We need 600 caps a year that hold a drone's leg in a half-round seat and come off with a hex key when the leg is broken. The leg is a 20 mm thin-walled tube that leans 19°, foot outward; the seat is in a level plate 8 mm thick, whose face stops 0.2 mm inboard of the leg's axis and has M2.5 threads at mid-height, 14.2 mm to either side. On a hard landing the leg presses outward on the cap with up to 150 N, and M2.5 x 10 screws are to be used.

The cap works as a strap: it only has to pull the leg back into its seat. Each side takes half of 150 N, and a wall of 1.55 mm by 8 mm sees 75 / 12.4 = 6 MPa of tension. But the screw pulls 3.4 mm outside the wall's middle, which bends the wall beside the lug: 75 x 3.4 = 255 N·mm on a section modulus of 8 x 1.55² / 6 = 3.2 mm³ is 80 MPa, so 86 MPa in all. 6061-T6 yields at about 240 MPa, so the wall can still be as thin as mills comfortably.

Inside, the seat is 20.1 mm in diameter and leans 19° with the leg, so it touches along the tube and not on one edge. The back is round about the same leaning axis, which keeps the wall even from top to bottom. The height matches the 8 mm plate.

The flat stops 0.2 mm outboard of the leg's axis. That leaves 0.4 mm between the two halves, and the screws draw up on the tube. So the wall carries their tightening too, at 86 / 75 = 1.15 MPa per newton. A usual 0.4 N·m, about 800 N a screw, would bend it for good. Tighten them to 0.06 N·m only, with threadlocker: that is about 120 N each, and even with all of a landing's 75 N on top the wall sees 195 x 1.15 = 224 MPa. Lugs 4.3 mm thick, with 2.7 mm holes, leave over 5 mm of a 10 mm screw in the thread. The back is shaped first and the seat cut on an angle plate.

CAD program (OpenSCAD, mm):

```openscad
// Clamp cap.

$fn = 96;

CLEAR = 2.7;  // M2.5 screw
SEAT_PLAY = 0.1;  // bores over their stock tubes
EAR_R = 2.6;
SPLAY = 19;
LEG_D = 20;
CLAMP_T = 8;
CLAMP_GAP = 0.4;
CLAMP_Y = 14.2;
CLAMP_LUGS = 4.5;
STRAP_R = 11.6;
eps = 0.1;

// The two screw lugs of a leg clamp's half, along x.
module clamp_lugs(start, length) {
    translate([start, 0, 0])
        rotate([90, 0, 90])
            linear_extrude(length)
                hull()
                    for (s = [1, -1])
                        translate([s * CLAMP_Y, 0])
                            circle(EAR_R);
}

difference() {
    union() {
        intersection() {
            rotate([0, -SPLAY, 0])
                cylinder(r = STRAP_R, h = 3 * CLAMP_T, center = true);
            translate([CLAMP_GAP / 2, -1.5 * STRAP_R, -CLAMP_T / 2])
                cube([2 * STRAP_R, 3 * STRAP_R, CLAMP_T]);
        }
        clamp_lugs(CLAMP_GAP / 2, CLAMP_LUGS - CLAMP_GAP / 2);
    }

    // leg bore
    rotate([0, -SPLAY, 0])
        cylinder(d = LEG_D + SEAT_PLAY, h = 3 * CLAMP_T + 2 * eps, center = true);

    // screw holes
    for (s = [1, -1])
        translate([CLAMP_GAP / 2 - eps, s * CLAMP_Y, 0])
            rotate([0, 90, 0])
                cylinder(d = CLEAR, h = CLAMP_LUGS - CLAMP_GAP / 2 + 2 * eps);
}
```
